A sliding shelf in a vacuum oven rests on small brackets that the user can move to another height. Each bracket plugs into an upright steel sheet. Heights count from the bracket's supporting arm, depths from the sheet's front.

- Sheet: 1.21 mm thick, with a 3 mm round hole centred at +0.25 mm and a slot, 3 mm wide and 5 mm high, centred at -30.5 mm. The chamber's wall is 12.2 mm behind the sheet's front.
- The shelf's side flange, 1.5 mm thick, stands on the arm. Its middle is at most 4.1 mm from the sheet.
- Load: 30 N downward.
- At the rear, lugs 6 mm deep under the flange must catch on the bracket when the shelf is pulled out.
- Fitting and removal by hand, without tools. It must stay in place when the shelf is lifted off.
- Up to about 330 °C at the wall, an estimate to be tested; vacuum and water vapour; wiped with alcohol.
- Yearly need: 3,200.

One piece of bent wire can be arm, brace and catch together. I choose 2.5 mm spring wire of stainless 301, because the brace must flex each time it snaps in and then return.

The upper end is a hook, 8 mm high, that sits behind the sheet. The centre of its 4 mm bend lies in the middle of the sheet's thickness. The bend therefore rolls through the round hole when the raised clip is swung down.

The arm runs straight out, turns back 25.6 mm from the sheet and returns as a 45° brace. Behind the slot the wire turns upward in a knee, which hangs about 1.1 mm below the slot's lower edge. The clip can't swing out until the brace is sprung upward.

Even without help from the brace, the arm is lightly stressed: 30 × 4.1 / (π × 2.5³ / 32) = 80 MPa. The wire also lies across the path of the shelf's lugs and stops them.

The part in CadQuery (millimetres):

```python
"""Shelf clip. Bracket of hard-drawn wire: its upper end hooks behind the upright sheet, and the knee of its brace snaps down behind the slot's lower edge. Drawn as fitted: the loose clip stands 2 degrees wider between arm and brace, so that the brace presses on that edge. Origin: the arm in its hole."""

import math
import cadquery as cq

COVER_T = 1.21
CLIP_WIRE, CLIP_REACH, CLIP_DROP, CLIP_R = 2.5, 30, 30, 4
CLIP_HOOK = 8
CLIP_KNEE = 4.5


def bent_path(points, radius):
    """Centre line of a wire through the points, with a bend at each."""
    corners = [cq.Vector(*p) for p in points]
    path = cq.Workplane("YZ").moveTo(*points[0])
    for a, b, c in zip(corners, corners[1:], corners[2:]):
        into, out = (b - a).normalized(), (c - b).normalized()
        setback = radius * math.tan(into.getAngle(out) / 2)
        start, end = b - into * setback, b + out * setback
        path = path.lineTo(start.x, start.y).tangentArcPoint((end.x, end.y), relative=False)
    return path.lineTo(*points[-1]).wire()


CLIP_BACK = -COVER_T / 2 - CLIP_R
CLIP_CORNERS = [(CLIP_HOOK, CLIP_BACK), (0, CLIP_BACK), (0, CLIP_REACH), (-CLIP_DROP - CLIP_KNEE, -CLIP_KNEE), (-CLIP_DROP, -2 * CLIP_KNEE)]

path = bent_path(CLIP_CORNERS, CLIP_R)
clip = cq.Workplane("XZ", origin=(0, CLIP_HOOK, CLIP_BACK)).circle(CLIP_WIRE / 2).sweep(path)

result = clip
```
